At the head of each gantry column we need a joint plate, 80 a year. Take the column's axis as datum. The column is a 200 mm square tube with 5 mm walls, welded under your plate from outside and inside. An 80 mm square brace also meets the underside, reaching 470 mm inward from the axis.

On top lies a runway beam, 200 mm wide, which ends 150 mm outward of the axis. It has its own plate underneath, which will copy your outline and holes. The beam must come off for transport and return to the same place.

The joint carries 5.5 kN down and a moment of 3 kN m along the beam. The upper face has to end up flat and square to the column, although welding will have pulled it.

The plate runs from the beam's end, 150 mm outward, to 490 mm inward. That makes 640 mm and leaves 20 mm beyond the brace for its weld. It's S235, laser-cut from 20 mm plate. After welding, 3 mm is faced off the top, which removes the distortion and leaves 17 mm.

The bolts must pass beside both beam and column, so they stand in two rows 125 mm from the centreline, on a plate 300 mm wide. A 30 mm washer then stays 10 mm clear of the column's face, which leaves room for the fillet weld. There are ten 18 mm holes for M16. The end pairs are 590 mm apart, so the moment pulls about 3,000/0.59 = 5.1 kN on a pair.

Two 12 mm dowel holes, in opposite rows, bring the beam back to its place. They're drilled after welding, like the bolt holes. A 160 mm square window over the column gives access to the inner weld.

CAD program (OpenSCAD, mm):

```openscad
// Cap plate. The origin is the middle of its underside; x points outward along the beam, and the column's axis is at x = 170.

$fn = 96;
eps = 0.01;

BOTH = [-1, 1];
CLEARANCE = 18;  // M16
DOWEL = 12;
RUNWAY_L = 4200;
COLUMN_X = 1950;
PLATE_T = 20;
FACING = 3;  // milled off the frame's joint faces after welding
HEAD_T = PLATE_T - FACING;
HEAD_L = 640;  // cap and seat plates
HEAD_W = 300;
HEAD_X = (RUNWAY_L - HEAD_L) / 2;
HEAD_BOLT_Y = 125;
HEAD_BOLTS = [for (x = [-295, -125, 0, 125, 295], s = BOTH) [x, s * HEAD_BOLT_Y]];
HEAD_DOWELS = [for (s = BOTH) [-s * 210, s * HEAD_BOLT_Y]];
COLUMN_WINDOW = [160, 160];
radius = 10;

module rounded_rectangle(size, r) {
    offset(r = r)
        square([size[0] - 2 * r, size[1] - 2 * r], center = true);
}

module cut_holes(points, diameter) {
    for (p = points)
        translate([p[0], p[1], -eps])
            cylinder(d = diameter, h = HEAD_T + 2 * eps);
}

difference() {
    linear_extrude(height = HEAD_T)
        difference() {
            rounded_rectangle([HEAD_L, HEAD_W], radius);
            translate([COLUMN_X - HEAD_X, 0])
                rounded_rectangle(COLUMN_WINDOW, radius);
        }
    cut_holes(HEAD_BOLTS, CLEARANCE);
    cut_holes(HEAD_DOWELS, DOWEL);
}
```
